In a prosthetic finger's drive, a turning 4 x 0.9 mm stainless screw must pull a link. Heights are along the screw from the face of its thrust bearing. The screw ends at 25.4. The housing's bore is 8.4 mm up to a shoulder at 21.8, then 7.5 mm up to 31.5. The link's pin, 2 mm thick, travels from 47.7 with the finger open down to 28.5 in the fist; the link is 4 mm wide with a 3.6 mm eye, and can't turn. The pull is 215 N in motion and 430 N at rest. The controller needs a hard stop just past the open finger to find its zero. Greased, 600 a year.

The pin must rise 22 mm above the screw's end, so this becomes a long plunger with its thread at the foot. I turn it from phosphor bronze, which runs well on greased stainless steel, and plate it with nickel. The thread is cut after plating, so that bare bronze runs on the screw.

It is 7.46 mm across and slides in the upper bore, which guides it. The thread is 8 mm long. With the finger open, over 5 mm of it is still engaged, and 215 N press on the flanks with about 7 MPa. Above it a 4.1 mm bore lets the screw pass.

An 8.2 mm collar at the foot meets the housing's shoulder 0.6 mm past the open finger, and the bearing just past the fist. At the top a slot of 4.2 mm takes the link with 0.1 mm on each side, so the link keeps the round nut from turning.

The model, in OpenSCAD:

```openscad
// Drive nut. The origin is in the axis of the link's pin, not at the bearing; z points up the screw, and the foot is at z = -28.

$fn = 96;

RUN = 0.04;
LEAD_IN = 0.3;
PIN_D = 2;
NUT_D = 7.5;
NUT_TOP = 2.4;
NUT_L = 28;
NUT_THREAD_L = 8;
NUT_BORE = 4.1;
NUT_SLOT = 4.2;
NUT_SLOT_Z = -3;
NUT_COLLAR_D = 8.2;
NUT_COLLAR_H = 1.5;
SCREW_D = 4;

module cross_hole(d, width = 40) {
    rotate([0, 90, 0])
        cylinder(d = d, h = width, center = true);
}

// A piece turned from diameters and heights.
module lathe_piece(profile) {
    rotate_extrude()
        polygon([for (p = profile) [p[0] / 2, p[1]]]);
}

function nut_profile(length) =
    let (d = NUT_D - RUN, collar = NUT_COLLAR_H - length)
    [
        [d - 2 * LEAD_IN, NUT_TOP],
        [d, NUT_TOP - LEAD_IN],
        [d, collar],
        [NUT_COLLAR_D, collar],
        [NUT_COLLAR_D, LEAD_IN - length],
        [NUT_COLLAR_D - 2 * LEAD_IN, -length]
    ];

module nut(length) {
    thread = NUT_THREAD_L - length;
    difference() {
        lathe_piece(concat(
            [[NUT_BORE, NUT_TOP]],
            nut_profile(length),
            [[SCREW_D, -length], [SCREW_D, thread], [NUT_BORE, thread]]
        ));
        translate([-NUT_SLOT / 2, -5, NUT_SLOT_Z])
            cube([NUT_SLOT, 10, 10]);
        cross_hole(PIN_D);
    }
}

nut(NUT_L);
```
